In a vacuum robot's bin, one part must separate dirt from clean air and hold the filters. Datum: its dirty face; "deep" means toward the clean side.

- It is welded into an ABS lid, in a recess 1.6 deep. The recess is 196.6 wide in front and 233 at the bin's ears, 52 behind the bin's front; it follows the bin's outline and has a tail radius of 163.7. In the middle of the tail it leaves out two notches: one 43 wide for the bin's latch, which reaches to 95 behind the bin's front, and one 15.8 wide for the latch's tower and the lid's catch, which reaches to 80.5 behind it.
- Filter stack, from the clean side: foam seal 2.5 wide and 1.5 thick, squeezed to 1.1; cartridge 104 x 56 x 10; foam squeezed to 4.6; mesh 0.4. Its middle is 37 behind the bin's front.
- A retaining grid lies on the dirty face. It has two upright keepers, 7 high, with inner faces 113.4 apart. Something must hold them down, yet let go to the owner's fingers.
- A rubber flap 143 wide hangs 3 behind the bin's front, over the dirt inlet, and needs a mounting face.

A blocked filter sees 1000 Pa. Annual quantity: 100,000.

The tray welds to an ABS lid, so it is ABS too. Its plate is 1.6 mm thick and fills the recess with 0.1 mm of play. On a flat clean face an ultrasonic weld would find nothing to melt first, and the seam could leak. So a closed ridge runs round that face, with its middle 0.5 mm inside the plate's edge. It is 0.3 mm high and 0.4 mm wide, and steps in to 0.2 mm at its crest, where the melting starts.

The stack adds up to 1.1 + 10 + 4.6 + 0.4 = 16.1 mm, which sets the well's depth. The well leaves 0.3 mm all round at its mouth, which its draft narrows to 0.14 mm at the cartridge's foot. Its floor opens to 99 x 51 mm, leaving a ledge as wide as the seal. Suction pulls the cartridge onto this ledge, with 5.8 N when the filter is blocked.

Two hooks, 10 mm wide, stand just inside the keepers and catch over their tops. They run on about 4 mm past the barbs, so two fingers can pinch them inward. Each hook is 0.8 mm thick at its root and must bend 0.5 mm at 7 mm height: 1.5 x 0.8 x 0.5 / 7.05² = 1.2% strain. That is about all that ABS bears in a snap that is opened often. Hooks 1.3 mm thick, with barbs 0.1 mm longer, would come to 1.5 x 1.3 x 0.6 / 7.05² = 2.4%: they would whiten and might crack. Repeated filter changes still need a test.

A rib 3 mm high carries the flap. Only the barbs need slides.

CAD program (build123d, mm):

```python
"""Filter tray. It is welded into the lid and parts the dirt from the clean air. The filters go into its well from the dirty side, under two hooks.

The dirty face, which is the brief's datum, lies at z = 39, and the clean side is toward -z. The bin's front is at y = -63, and its tail is toward -y."""

import math
from build123d import *

WALL = 2.4  # the bin's wall
DRAFT = 0.6
BODY_R = 165
THROAT_HALF = 69.5
BIN_Y = -63
BIN_HALF = 99.4
BIN_STEP_Y = -104
BIN_EAR = (117.3, -114)
BIN_CORNER = 11
BIN_RIM = 39
BIN_TRAY_T = 1.6
CHIMNEY = (6.8, -144.6)
FILTER = (-52, -128, 52, -72)
FILTER_SEAL, FILTER_LEDGE = (2.5, 1.5), 22.9
SNAP_X, SNAP_Y, SNAP_W, SNAP_Z = 56.6, (FILTER[1] + FILTER[3]) / 2, 10, 46  # hooks that hold the retaining grid
LATCH_BACK = -159.1
LATCH_W = 40


def rect(x0, y0, x1, y1, radius=0):
    with BuildSketch() as sketch:
        with Locations(((x0 + x1) / 2, (y0 + y1) / 2)):
            Rectangle(abs(x1 - x0), abs(y1 - y0))
        if radius:
            fillet(sketch.vertices(), radius)
    return sketch.sketch


def disc(radius, *centres):
    with BuildSketch() as sketch:
        with Locations(*centres or [(0, 0)]):
            Circle(radius)
    return sketch.sketch


def poly(points, radius=0, corners=None):
    """A polygon; the corners named by their numbers, or all, are rounded."""
    area = sum(a[0] * b[1] - a[1] * b[0] for a, b in zip(points, points[1:] + points[:1]))
    with BuildSketch() as sketch:
        Polygon(*points[:: 1 if area > 0 else -1], align=None)
        if radius:
            chosen = [points[k] for k in corners] if corners else points
            fillet([v for v in sketch.vertices() if any(math.dist((v.X, v.Y), p) < 0.01 for p in chosen)], radius)
    return sketch.sketch


def grown(outline, amount, kind=Kind.INTERSECTION):
    with BuildSketch() as sketch:
        add(outline)
        offset(amount=amount, kind=kind)
    return sketch.sketch


def paired(outline):
    """An outline on the right side and its twin on the left."""
    with BuildSketch() as sketch:
        add(outline)
        mirror(about=Plane.YZ)
    return sketch.sketch


def prism(outline, z0, z1, angle=DRAFT):
    """The outline extruded from z0, where it has its size, and narrowing toward z1 by the draft."""
    way, solids = (0, 0, 1 if z1 > z0 else -1), []
    for face in outline.faces():
        with BuildPart() as block:
            extrude(face.moved(Location((0, 0, z0))), abs(z1 - z0), dir=way)
            if angle:
                draft([f for f in block.faces() if abs(f.normal_at().Z) < 0.5], Plane((0, 0, z0), z_dir=way), angle)
        solids.append(block.solid())
    return solids


def pad(outline, z0, z1, angle=DRAFT):
    add(prism(outline, z0, z1, angle))


def pocket(outline, z0, z1, angle=DRAFT):
    add(prism(outline, z0, z1, angle), mode=Mode.SUBTRACT)


def trim(outline, z0, z1, angle=DRAFT):
    add(prism(outline, z0, z1, angle), mode=Mode.INTERSECT)


def bin_plan(gap=0):
    """The bin's front, sides and ears, open toward the tail; a gap grows the outline, or shrinks it if negative."""
    (ear_x, ear_y), tail = BIN_EAR, -180
    right = [(BIN_HALF, BIN_Y), (BIN_HALF, BIN_STEP_Y), (2 * ear_x - BIN_HALF, 2 * ear_y - BIN_STEP_Y), (2 * ear_x - BIN_HALF, tail)]
    plan = poly(right + [(-x, y) for x, y in right[::-1]], BIN_CORNER, (0, 7))
    return grown(plan, gap) if gap else plan


def bin_outline(inset=0):
    """The bin's rim, with the channel for its latch."""
    return (bin_plan(-inset) & disc(BODY_R - 0.2 - inset)) - rect(-LATCH_W / 2 - 0.4 - inset, -180, LATCH_W / 2 + 0.4 + inset, LATCH_BACK + inset)


def notch(size, grow=0):
    half, front = size
    return rect(-half - grow, -180, half + grow, front + grow, 2 + grow)


def seam_outline(inset=0):
    """Where tub and lid meet: the seam goes round the latch's tower and the lid's catch."""
    return bin_outline(inset) - notch(CHIMNEY, inset)


def filter_mouth():
    (x0, y0, x1, y1), wide = FILTER, FILTER_SEAL[0]
    return rect(x0 + wide, y0 + wide, x1 - wide, y1 - wide, 1)


slides = True

top, well, catch = BIN_RIM - BIN_TRAY_T, rect(*FILTER, 2), SNAP_Z + 0.05
barb = [(SNAP_X, BIN_RIM), (SNAP_X, catch), (SNAP_X + 0.6, catch)] if slides else [(SNAP_X + 0.7, BIN_RIM), (SNAP_X + 0.6, catch)]
with BuildPart() as hooks:
    extrude(Plane.XZ.offset(-SNAP_Y) * paired(poly([*barb, (SNAP_X + 0.58, catch + 0.5), (SNAP_X - 0.2, catch + 4), (SNAP_X - 0.7, catch + 4), (SNAP_X - 0.8, BIN_RIM)])), SNAP_W, both=True)  # so thin that ABS bears the bend
    trim(rect(-70, SNAP_Y - SNAP_W / 2, 70, SNAP_Y + SNAP_W / 2), BIN_RIM, catch + 5)
with BuildPart() as tray:
    pad(seam_outline(1.2), BIN_RIM, top, 0)
    for half, high in ((0.2, 0.15), (0.1, 0.3)):  # a ridge for the weld to melt, stepped to a narrow crest
        pad(seam_outline(1.7 - half) - seam_outline(1.7 + half), top, top - high, 0)
    pad(grown(well, 1.9), top, FILTER_LEDGE - BIN_TRAY_T)
    pad(rect(-THROAT_HALF - 2, BIN_Y - WALL - 2.2, THROAT_HALF + 2, BIN_Y - WALL - 0.7), BIN_RIM, BIN_RIM + 3, 0)  # carries the flap
    pocket(grown(well, 0.3), BIN_RIM, FILTER_LEDGE)
    pocket(filter_mouth(), FILTER_LEDGE, FILTER_LEDGE - BIN_TRAY_T, 0)
    add(hooks.part)

result = tray.part
```
